This is the lid of a door lock actuator. It stands on the bracket and holds the lower half of the works. Datum: x = 0 on the plunger's axis, y = 0 at the front wall, z = 0 on the bracket.

- M4 screws pass at (20, 6) and (-25.5, 66).
- The upper shell is ABS, 59.5 x 105.5 mm with 2 mm side walls. It meets the lid at z = 6.5, or 4.5 at the rear; under the neck the joint rises to z = 16, the axis of the works.
- Buffers strike at y = 2.5 and 43.5 with 220 N.
- Half seats, 2 mm long, from (0, 43.5), round 8; (-12.25, 43.5), round 4.6; (0, 63.4), oblong 4.8 x 6; (-12.25, 63.4), round 8.
- Motor: 24.2 high, 18.3 wide and 30.8 long, behind the last seat.
- The plunger's stem, 9.6 mm wide and 9 mm high, slides on the lid's ribs and out through the front wall.
- A detent spring, bent from 6 mm strip, stands on edge on the lid at z = 16, from x = 10 to 17.2 and y = 10.3 to 34.
- The socket, 17 mm wide and centred at z = 16.5, has a 1.8 mm groove at y = 101.25 and is pulled with 100 N.
- The bellows grips a 21 mm neck with a 23 mm bead.
- A 14 mm vent membrane is stuck inside.

Splash water; 100,000 a year.

The lid must join an ABS shell for good and keep splash out, so I mould it in ABS, with a 2 mm floor and 2.4 mm side walls, and have it welded. A lip, 1.5 mm high and set 1.2 mm in from the outline, locates the seam with 0.1 mm of play.

A flat seam would give an ultrasonic weld nothing to melt, and the lid would neither hold nor seal. A pointed bead, 0.4 mm high, therefore runs along the seam and the neck's edges, and round the end of each screw tube. Only the two flanks that rise to the neck differ: they lean by 4°, so a 0.4 mm bead would jam there with the lid still 5.7 mm open. Their ridges are 0.1 mm high, touch 1.4 mm before the lid is home, and melt as they slide. Smooth seats would leave motor and bearings the play that moulding tolerances give, so each seat, and the cradle round the motor, has a ridge 0.2 mm high, which the weld crushes against them.

Most ribs rise from the floor to 0.1 mm short of the axis. The seats therefore split there, and the works can be laid in from one side. The ribs that carry bearings are 2 mm thick, the others 1.3 mm at the top.

A 1.5 mm fork reaches up to z = 21 and slips into the socket's groove, so closing the lid locks the socket without a fastener. Closed tubes surround the screw holes and keep their water out of the works. Under them, 12 mm feet stand 1.5 mm below the floor and meet the bracket. The vent hole is 8 mm, which leaves a 3 mm ring for the membrane's adhesive.

CAD program (CadQuery, mm):

```python
"""Shallow shell. The lid, with the lower seats, the fork that locks the socket, and a foot under each boss."""

import cadquery as cq
from math import radians, tan

WALL, DRAFT, FINE_DRAFT, GAP, PLAY = 2, 1, 0.5, 0.1, 0.2
SLIDE_PLAY = 0.15
BOTTOM = 1.5
TOP = 30.5
AXIS_Z = (BOTTOM + TOP) / 2
LEFT, RIGHT, FRONT_LEFT, REAR_LEFT, REAR_RIGHT = -33.5, 26, -25.5, -29.5, 22
SLANT_Y, LEFT_TAPER_Y, RIGHT_TAPER_Y, STEP_Y, LENGTH = 21.5, 68.5, 74, 82.5, 105.5
CORNER_R = 3.5
BOTTOM_R = 1
SEAM_Z, REAR_SEAM_Z = 6.5, 4.5
LIP_H = 1.5
LIP_INSET = 1.2
TONGUE_ANGLE = 4
WELD_BEAD, CRUSH = 0.4, 0.2  # the weld melts a bead on the seam, and crushes ridges in the seats
# x, y along the middle of the seam's ledge: from the tongue to the near boss, and on from there round to the tongue
WELD_LINES = [[(12.5, 0.6), (18.1, 0.6)],
              [(25.4, 7.9), (25.4, 74), (24.5, 76), (22.3, 80.5), (21.4, 82.5), (21.4, 104.9), (-28.9, 104.9), (-28.9, 82.5),
               (-29.5, 80.5), (-30.8, 76), (-32.9, 68.5), (-32.9, 21.5), (-25.8, 2.5), (-24.7, 1.1), (-23, 0.6), (-12.5, 0.6)]]
BAND_T = 0.15
BOSSES = [(20, 6), (-25.5, 66)]
BOSS_D = 12.6
FOOT_D = 12
HOLE_D = 4.5
TUBE_D = 9.6
SPOT_YS, SPOT_W, SPOT_DEPTH = [30, 62.5], 1.8, 0.15  # oval spots in the near wall of each shell
SHALLOW_SPOT = (3.8, 2.2)
NECK_R, NECK_L, BEAD_H, BEAD_L, NECK_LEAN = 10.5, 8, 1, 3, 0.4  # carries the bellows
RIB_T, BEARING_T, BUTTRESS_X, CRADLE_Y, INNER_R, FRONT_STOP_Y = 1.3, 2, 1.7, 85, 0.8, 2.5
VENT_AT = (11.5, 73)
VENT_D = 8
STROKE = 20
STEM_W = 9.6
STEM_H = 9
WING_T = 3.8
BUFFER_L = 21
BUFFER_T = 5
BULGE = 1.3
LEAF_T = 0.4
LEAF_L = 18
LEAF_TIP = 5.5
LEAF_SPAN = 4.4
LEAF_LIFT = 0.9
MODULE = 0.7
PINION_Z = 8
GEAR_Z = 27
MOTOR_X, MOTOR_Y = -MODULE * (PINION_Z + GEAR_Z) / 2, 65.5
CAN_D = 24.2
CAN_FLATS = 18.3
CAN_L = 24.8
CAP_L = 6
MOTOR_BOSS_D = 8
FRONT_BUSH_D = 8
SHAFT_BUSH_D = 4.6
REAR_BUSH_W = 4.8
REAR_BUSH_H = 6
SOCKET_X = 0
SOCKET_Z = 16.5
SOCKET_W = 17
SOCKET_H = 15
SOCKET_R = 3
PAD_T = 3.5
FORK_T, FORK_GRIP, FORK_TOP = 1.5, 1.4, 21  # a fork on the lid locks the socket in
REAR_STOP_Y, WING_Y = FRONT_STOP_Y + STROKE + BUFFER_L, FRONT_STOP_Y + STROKE + BUFFER_L / 2
SIDE_RIB_X = STEM_W / 2 + BUFFER_T + BULGE + RIB_T / 2
NOSE_Y = WING_Y + WING_T / 2 - STROKE + LEAF_LIFT
LEAF_X = SIDE_RIB_X + (RIB_T + LEAF_T) / 2
MOTOR_RIB_Y = MOTOR_Y - GAP - BEARING_T
CAP_Y = MOTOR_Y + CAN_L + CAP_L
SEATS = [(0, REAR_STOP_Y, FRONT_BUSH_D, FRONT_BUSH_D), (MOTOR_X, REAR_STOP_Y, SHAFT_BUSH_D, SHAFT_BUSH_D),
         (0, MOTOR_RIB_Y, REAR_BUSH_W, REAR_BUSH_H), (MOTOR_X, MOTOR_RIB_Y, MOTOR_BOSS_D, MOTOR_BOSS_D)]  # x, y, width, height
FORK_Y = LENGTH - PAD_T - FORK_T / 2


def across(x, y, z=AXIS_Z):
    """Workplane on a shaft's axis, with its z toward the front, along -y."""
    return cq.Workplane("XZ", origin=(x, y, z))


def block(width, length, at, start, end, angle=DRAFT):
    """A rectangle extruded from one height to another, narrowing on its way."""
    return cq.Workplane(origin=(*at, start)).rect(width, length).extrude(end - start, taper=angle)


def post(d, at, start, end, angle=DRAFT):
    """A disc extruded from one height to another, narrowing on its way."""
    height = abs(end - start)
    cone = cq.Solid.makeCone(d / 2, d / 2 - height * tan(radians(angle)), height,
                             cq.Vector(*at, start), cq.Vector(0, 0, end - start))
    return cq.Workplane(obj=cone)


def turned(points, angle=360):
    """A profile of (radius, distance out from the front wall, along -y), revolved round the plunger's axis."""
    return (cq.Workplane(origin=(0, 0, AXIS_Z)).polyline([(r, -z) for r, z in points]).close()
            .revolve(angle, (0, 0, 0), (0, 1, 0)))


def waisted(width, height, angle=DRAFT):
    """Corners of a rectangle with draft both ways from its middle."""
    w, h = width / 2, height / 2
    edge = w - h * tan(radians(angle))
    return [(w, 0), (edge, h), (-edge, h), (-w, 0), (-edge, -h), (edge, -h)]


def plan(grow, start, end, angle=DRAFT):
    """The housing's outline, drafted from one height to another; the near boss fills its corner."""
    x, y = BOSSES[0]
    # the front part's tapered sides run on into the rear part
    outline = (cq.Workplane(origin=(0, 0, start))
               .polyline([(FRONT_LEFT, 0), (x, 0), (RIGHT, y), (RIGHT, RIGHT_TAPER_Y),
                          (2 * REAR_RIGHT - RIGHT, 2 * STEP_Y - RIGHT_TAPER_Y),
                          (2 * REAR_LEFT - LEFT, 2 * STEP_Y - LEFT_TAPER_Y),
                          (LEFT, LEFT_TAPER_Y), (LEFT, SLANT_Y)])
               .close().offset2D(grow, "intersection").val())
    corners = [v for v in outline.Vertices() if v.Y < STEP_Y - 2 * WALL and (v.X < 0 or v.Y > SLANT_Y)]
    front = (cq.Workplane(obj=outline.fillet2D(CORNER_R + grow, corners)).toPending()
             .extrude(end - start, taper=angle))
    rear = block(REAR_RIGHT - REAR_LEFT + 2 * grow, LENGTH / 2 + 2 * grow,
                 ((REAR_LEFT + REAR_RIGHT) / 2, 3 * LENGTH / 4), start, end, angle)
    return front.union(rear)


def below_seam(lift=0):
    """All that lies under the seam, which drops toward the rear."""
    return (cq.Workplane("YZ")
            .polyline([(-LENGTH, -TOP), (2 * LENGTH, -TOP), (2 * LENGTH, REAR_SEAM_Z), (STEP_Y - WALL, REAR_SEAM_Z),
                       (RIGHT_TAPER_Y + WALL, SEAM_Z), (-LENGTH, SEAM_Z)])
            .close().extrude(LENGTH, both=True).translate((0, 0, lift)))


def tongue():
    """Where the shallow shell's wall rises to the axis, under the neck."""
    top = SIDE_RIB_X + RIB_T / 2 + PLAY
    foot = top + AXIS_Z * tan(radians(TONGUE_ANGLE))
    return (across(0, 0).polyline([(-foot, -AXIS_Z), (foot, -AXIS_Z), (top, 0), (-top, 0)]).close()
            .extrude(1.5 * WALL, both=True))


def lower_side():
    """The shallow shell's side of the joint: under the seam, with the lip and the tongue."""
    lip = plan(-LIP_INSET, 0, AXIS_Z, FINE_DRAFT).union(post(BOSS_D - 2 * LIP_INSET, BOSSES[0], 0, AXIS_Z, FINE_DRAFT))
    return lip.intersect(below_seam(LIP_H)).union(below_seam()).union(tongue())


def neck():
    """The lower half of the beaded spout that carries the bellows."""
    root, bead = NECK_L - BEAD_L, NECK_R + BEAD_H
    return turned([(0, -WALL / 2), (NECK_R, -WALL / 2), (NECK_R, root), (bead, root + NECK_LEAN), (bead, root + BEAD_L / 2),
                   (NECK_R - NECK_LEAN, NECK_L - NECK_LEAN), (0, NECK_L)], 180)


def openings():
    """The neck's hollow and the plunger's guide."""
    bore, start, end = NECK_R - WALL, WALL - FRONT_STOP_Y, NECK_L - WALL
    hollow = turned([(0, start), (bore, start + NECK_LEAN), (bore, end - NECK_LEAN), (0, end)])
    guide = (across(0, 2 * WALL).polyline(waisted(STEM_W + 2 * SLIDE_PLAY, STEM_H + 2 * SLIDE_PLAY)).close()
             .extrude(NECK_L + 3 * WALL))
    return hollow.union(guide)


def throat(grow=0):
    """The socket's room where the fork grips it; it widens upward."""
    low = FORK_GRIP - grow - SOCKET_H / 2
    wide = SOCKET_W / 2 - (FORK_GRIP - grow)
    narrow = wide - SOCKET_H * tan(radians(FINE_DRAFT))
    return (across(SOCKET_X, FORK_Y, SOCKET_Z)
            .polyline([(-narrow, low), (narrow, low), (wide, low + SOCKET_H), (-wide, low + SOCKET_H)]).close()
            .extrude(FORK_T, both=True)
            .edges("|Y").edges("<Z").fillet(SOCKET_R - FORK_GRIP + grow))


def screw_tubes(grow=0):
    """The tubes round the mounting holes; the far one has a flat toward the motor."""
    near, far = [post(TUBE_D + 2 * grow, at, 0, AXIS_Z, FINE_DRAFT) for at in BOSSES]
    flat = MOTOR_X - CAN_FLATS / 2 - GAP + grow
    return [near, far.intersect(block(TUBE_D, 2 * TUBE_D, (flat - TUBE_D / 2, BOSSES[1][1]), 0, AXIS_Z, FINE_DRAFT))]


def spots(z, height, wall):
    """The oval spots in the near wall, which stands at x = wall there."""
    return (cq.Workplane("YZ", origin=(wall - SPOT_DEPTH, 0, 0)).pushPoints([(y, z) for y in SPOT_YS])
            .ellipse(SPOT_W / 2, height / 2).extrude(WALL))


def frame(floor):
    """Ribs that rise from the shell's floor to just short of the axis, with their halves of the seats."""
    half, side, left, rail = RIB_T / 2, SIDE_RIB_X, MOTOR_X - MOTOR_BOSS_D / 2 - RIB_T - 1, STEM_W / 2 - RIB_T
    stop, bearing, motor, cap = FRONT_STOP_Y - half, REAR_STOP_Y + half, MOTOR_RIB_Y + half, CAP_Y + GAP + half
    tip, bow, back = NOSE_Y - LEAF_TIP - GAP - half, NOSE_Y + LEAF_L + LEAF_T / 2 + GAP + half, LEAF_X + LEAF_SPAN + LEAF_T / 2 + half
    lines = [(-side, stop, side, stop), (-side, stop, -side, bearing), (side, stop, side, motor),
             *[(left, y, side, y + BEARING_T - RIB_T) for y in (bearing, motor)],  # these two hold the bearings
             (BUTTRESS_X, motor, BUTTRESS_X, (motor + CRADLE_Y) / 2), (-BUTTRESS_X, motor, -BUTTRESS_X, CRADLE_Y),  # behind the rear bush
             (2 * MOTOR_X, CRADLE_Y, -BUTTRESS_X, CRADLE_Y), (2 * MOTOR_X, CRADLE_Y, 2 * MOTOR_X, cap), (2 * MOTOR_X, cap, left, cap)]  # round the motor
    rails = [(x, stop, x, bearing) for x in (-rail, 0, rail)]  # the plunger slides on them
    ledge = [(side, (tip + bow) / 2 + WALL, back, (tip + bow) / 2 + WALL)]  # under the detent's leaf
    root = RIB_T + 2 * (AXIS_Z - floor) * tan(radians(FINE_DRAFT))
    ribs = cq.Workplane()
    for group, short in (lines, GAP), (rails, STEM_H / 2 + SLIDE_PLAY), (ledge, GAP):
        for x0, y0, x1, y1 in group:
            ribs = ribs.union(block(abs(x1 - x0) + root, abs(y1 - y0) + root, ((x0 + x1) / 2, (y0 + y1) / 2),
                                    floor, AXIS_Z - short, FINE_DRAFT))
    for x, y, width, height in SEATS:
        seat = across(x, y + BEARING_T / 2)
        seat = seat.circle(width / 2) if width == height else seat.slot2D(height, width, 90)
        ribs = ribs.cut(seat.extrude(BEARING_T, both=True))
    can = (across(MOTOR_X, CRADLE_Y).polyline(waisted(CAN_FLATS + SLIDE_PLAY, CAN_D + 1, FINE_DRAFT)).close()
           .extrude(RIB_T, both=True)
           .intersect(across(MOTOR_X, CRADLE_Y).circle(CAN_D / 2).extrude(RIB_T, both=True)))
    return ribs.cut(can)


def ridge(start, end, height, up=(0, 0, 1)):
    """A ridge with a point of 90 degrees, which runs on by GAP at both ends and is sunk by as much."""
    start, end = cq.Vector(*start), cq.Vector(*end)
    along, foot = (end - start).normalized(), height + GAP
    plane = cq.Plane(start - along.multiply(GAP), cq.Vector(*up).cross(along), along)
    return (cq.Workplane(plane).polyline([(-foot, -GAP), (foot, -GAP), (0, height)]).close()
            .extrude((end - start).Length + 2 * GAP))


def ring(r, at, z, start=0, angle=360):
    """The weld's bead round a mounting hole, or part of the way round."""
    foot = WELD_BEAD + GAP
    return (across(*at, z).polyline([(r - foot, -GAP), (r + foot, -GAP), (r, WELD_BEAD)]).close()
            .revolve(angle, (0, 0, 0), (0, 1, 0)).rotate((*at, 0), (*at, 1), start))


def beads():
    """What the weld melts and crushes: the bead on seam, neck and tubes, and the ridges in the seats."""
    inset, top, side = LIP_INSET / 2, SIDE_RIB_X + RIB_T / 2 + PLAY, NECK_R - WALL / 2
    foot = top + (AXIS_Z - SEAM_Z) * tan(radians(TONGUE_ANGLE))
    lines = [[(x, y, REAR_SEAM_Z if y > RIGHT_TAPER_Y + WALL else SEAM_Z) for x, y in line] for line in WELD_LINES]
    lines += [[(s * (top - 1.5 * GAP), inset, AXIS_Z), (s * side, inset, AXIS_Z), (s * side, WALL / 2 - NECK_L, AXIS_Z)]
              for s in (-1, 1)]
    parts = [ridge(a, b, WELD_BEAD) for line in lines for a, b in zip(line, line[1:])]
    # the tongue's flanks are too steep for the full bead
    parts += [ridge((s * foot, inset, SEAM_Z), (s * top, inset, AXIS_Z), GAP, (s, 0, 0)) for s in (-1, 1)]
    parts.append(ring(BOSS_D / 2 - inset, BOSSES[0], SEAM_Z, -110, 130))
    parts += [ring(HOLE_D / 2 + 2 * WELD_BEAD, at, SEAM_Z + LIP_H) for at in BOSSES]
    seats = [(x, y, BEARING_T, AXIS_Z - height / 2) for x, y, width, height in SEATS]
    seats.append((MOTOR_X, CRADLE_Y - RIB_T / 2, RIB_T, AXIS_Z - CAN_D / 2))  # the motor's cradle
    parts += [ridge((x, y + GAP, z), (x, y + length - GAP, z), CRUSH) for x, y, length, z in seats]
    whole = cq.Workplane()
    for part in parts:
        whole = whole.union(part)
    return whole


room = plan(-WALL - GAP, AXIS_Z, BOTTOM + WALL).faces("<Z").edges().fillet(INNER_R)
for tube in screw_tubes(-GAP):
    room = room.cut(tube)

fork_root = 2 * (FORK_TOP - BOTTOM - WALL) * tan(radians(FINE_DRAFT))
fork = block(SOCKET_W + 2 * WALL + fork_root, FORK_T + fork_root, (SOCKET_X, FORK_Y),
             BOTTOM + WALL, FORK_TOP, FINE_DRAFT).cut(throat(SLIDE_PLAY))

shell = plan(2 * BAND_T, AXIS_Z, BOTTOM).faces("<Z").edges().fillet(BOTTOM_R)
shell = shell.union(post(BOSS_D + 4 * BAND_T, BOSSES[0], AXIS_Z, BOTTOM).faces("<Z").edges().fillet(BOTTOM_R))
for at in BOSSES:
    shell = shell.union(post(FOOT_D, at, BOTTOM + BOTTOM_R, 0))
shell = shell.cut(room).intersect(lower_side())
shell = shell.union(frame(BOTTOM + WALL)).union(neck()).union(fork)
shell = shell.cut(openings()).cut(spots(*SHALLOW_SPOT, RIGHT + GAP))
for at in BOSSES:
    shell = shell.cut(post(HOLE_D + 2 * PLAY, at, AXIS_Z, 0, FINE_DRAFT))
shell = shell.union(beads())
shell = shell.cut(cq.Workplane().pushPoints([VENT_AT]).circle(VENT_D / 2).extrude(TOP))

result = shell
```
